Small blue, red and green LEDs have to appear as three even, glowing rings in the roof of a toy car. This part brings their light up.

- The mask above has slots 2.1 mm wide along three rounded rectangles, 24.8 x 35.4, 16 x 25 and 8.4 x 14 mm on their middle lines, all about one centre and broken at the car's centre line.
- Heights above the table: LED board's top face 34.2 mm; stop bars of the mask 38.4 mm; the window over the slots is domed, its underside 1.3 mm below an outer surface that peaks near 45 mm.
- Two mask posts, 4.2 mm across, pass down to the board, one at the rings' centre and one 22 mm ahead of it. The board is screwed to them.
- The LEDs need 3 mm of free height.
- It must not rattle or push the window off.
- One per car, 30,000 a year.

Single LEDs show as bright dots unless their light is spread first. So a plate of milky, diffusing PC, 1.2 mm thick, lies 3 mm above the board, and ribs on it carry the mixed light up through the slots.

The ribs are 1.9 mm wide at the foot and taper slightly upward. That gives draft for the mould and makes them easy to enter into the 2.1 mm slots. Their tops follow the dome and stay 0.3 mm under the window, so they never lift it.

No screw or glue is spent on this part. Two tubular legs, 6.8 mm outside, fit round the mask's posts and reach down 3 mm to the board. When the board is screwed on, it closes under the legs and traps the plate against the stop bars. The fit has no play on paper, so rattle is to be tested. The legs also keep the LEDs' free height. A short tongue of the plate reaches forward to the front post.

Injection moulding forms plate, ribs and legs in one shot.

The model, in CadQuery:

```python
"""Light guide. A diffusing plate whose ribs carry the light up through the mask's slots"""

import math
import cadquery as cq

DRAFT = 1
LEAN = math.tan(math.radians(DRAFT))
DOME_X, DOME_Y = (0, 7, 13.5, 19.5, 27), (-42, -35, -24, -11, 3, 17, 24, 32, 39)
DOME = [(36, 36, 35.5, 33.5, 30), (40.5, 40.5, 38.5, 36.5, 32), (44, 44, 43.5, 41.5, 33), (45.5, 45.5, 45.5, 42, 32), (45.5, 45.5, 45, 40.5, 32.5),
        (43.5, 43.5, 43, 40, 33.5), (40.5, 40.5, 40.5, 39, 32), (37.5, 37.5, 37, 36.5, 32.5), (34, 34, 32, 30.5, 30)]
CANOPY_T = 1.3
LINER_T = 1.2
RING_Y, RING_W, RING_BREAK = 0.5, 1.8, 2.8
RINGS = [(24.8, 35.4, 10.8), (16, 25, 7.2), (8.4, 14, 3.8)]  # width, length and corner radius of each light ring's middle line
GUIDE_POSTS = [(0, -21.5), (0, RING_Y)]
GUIDE_Z, GUIDE_SPACE, GUIDE_GAP = 38.4, 3, 0.3  # top of the light guide's plate, the room for the LEDs under it and the gap over its ribs
BOSS_D = 4.2
TOWER_D = 6.8
BOARD_T = 1
RING_BOARD_Z = GUIDE_Z - LINER_T - GUIDE_SPACE - BOARD_T


def spline(points, steps):
    """Points at even steps along the cubic B-spline of a control polygon."""
    spans = len(points) - 3
    knots = [0] * 3 + list(range(spans + 1)) + [spans] * 3
    curve = []
    for step in range(spans * steps + 1):
        t, k = step / steps, min(step // steps, spans - 1)
        d = points[k:k + 4]
        for r in (1, 2, 3):
            d = [d[i] + (d[i + 1] - d[i]) * ((t - knots[k + i + r]) / (knots[k + i + 4] - knots[k + i + r])) for i in range(4 - r)]
        curve.append(d[0])
    return curve


def surface(net, across, up, depth):
    """Rows of points that lie depth under the smooth surface of a control net."""
    rows = [spline(list(row), across) for row in zip(*(spline(rib, up) for rib in net))]
    near = lambda k, count: (max(k - 1, 0), min(k + 1, count - 1))
    sunk = []
    for i, row in enumerate(rows):
        below, above = near(i, len(rows))
        sunk.append([])
        for j, point in enumerate(row):
            before, after = near(j, len(row))
            sunk[i].append(point - (row[after] - row[before]).cross(rows[above][j] - rows[below][j]).normalized() * depth)
    return sunk


def dome(depth=0):
    """All that lies depth under the canopy's surface."""
    net = [[cq.Vector(math.copysign(DOME_X[abs(k)], k), y, row[abs(k)]) for y, row in zip(DOME_Y, DOME)] for k in range(-4, 5)]
    return cq.Solid.extrudeLinear(cq.Face.makeSplineApprox(surface(net, 4, 4, depth), minDeg=3), cq.Vector(0, 0, -25))


def post(x, y, d, root, tip):
    """A round boss or core pin with draft, d across at its tip."""
    return cq.Solid.makeCone(d / 2, d / 2 + (root - tip) * LEAN * 0.7, root - tip, cq.Vector(x, y, tip))


def half_ring(w, l, r, width, z):
    """Outline of the +x half of a light ring, broken on the centre line."""
    gap = (RING_BREAK + RING_W - width) / 2
    x, y = w / 2 - r, l / 2 - r  # centre of the corner arcs
    path = cq.Workplane("XY", origin=(0, RING_Y, z))
    for side, radius in ((1, r + width / 2), (-1, r - width / 2)):
        end = y + math.sqrt(radius ** 2 - max(gap - x, 0) ** 2)
        mid = radius * math.sqrt(0.5)
        path = path.moveTo(gap, -end) if side > 0 else path.lineTo(gap, end)
        if x > gap:
            path = path.lineTo(x, -side * end)
        path = (
            path.threePointArc((x + mid, -side * (y + mid)), (x + radius, -side * y))
            .lineTo(x + radius, side * y)
            .threePointArc((x + mid, side * (y + mid)), (max(x, gap), side * end))
        )
        if x > gap:
            path = path.lineTo(gap, side * end)
    return path.close().val()


# ribs, trimmed under the canopy
halves = [
    cq.Solid.makeLoft([half_ring(*ring, RING_W + 0.1, GUIDE_Z), half_ring(*ring, RING_W - 0.1, GUIDE_Z + 8)], True)
    for ring in RINGS
]
ribs = cq.Workplane(obj=cq.Compound.makeCompound(halves + [half.mirror("YZ") for half in halves]))
ribs = ribs.intersect(cq.Workplane(obj=dome(CANOPY_T + GUIDE_GAP)))

# plate
w, l, r = RINGS[0]
guide = (
    cq.Workplane("XY", origin=(0, RING_Y, GUIDE_Z))
    .rect(w + 3, l + 3)
    .extrude(-LINER_T)
    .edges("|Z")
    .fillet(r + 1.5)
)
tab = (
    cq.Workplane("XY", origin=(0, GUIDE_POSTS[0][1] + 2, GUIDE_Z))
    .slot2D(4 + TOWER_D + 1, TOWER_D + 1, 90)
    .extrude(-LINER_T)
)
guide = guide.union(tab).union(ribs)

# posts and their bores
for x, y in GUIDE_POSTS:
    guide = guide.union(cq.Workplane(obj=post(x, y, TOWER_D, GUIDE_Z - LINER_T, RING_BOARD_Z + BOARD_T)))
for x, y in GUIDE_POSTS:
    guide = guide.cut(cq.Workplane(obj=post(x, y, BOSS_D + 0.25, GUIDE_Z + 0.1, RING_BOARD_Z)))

result = guide
```
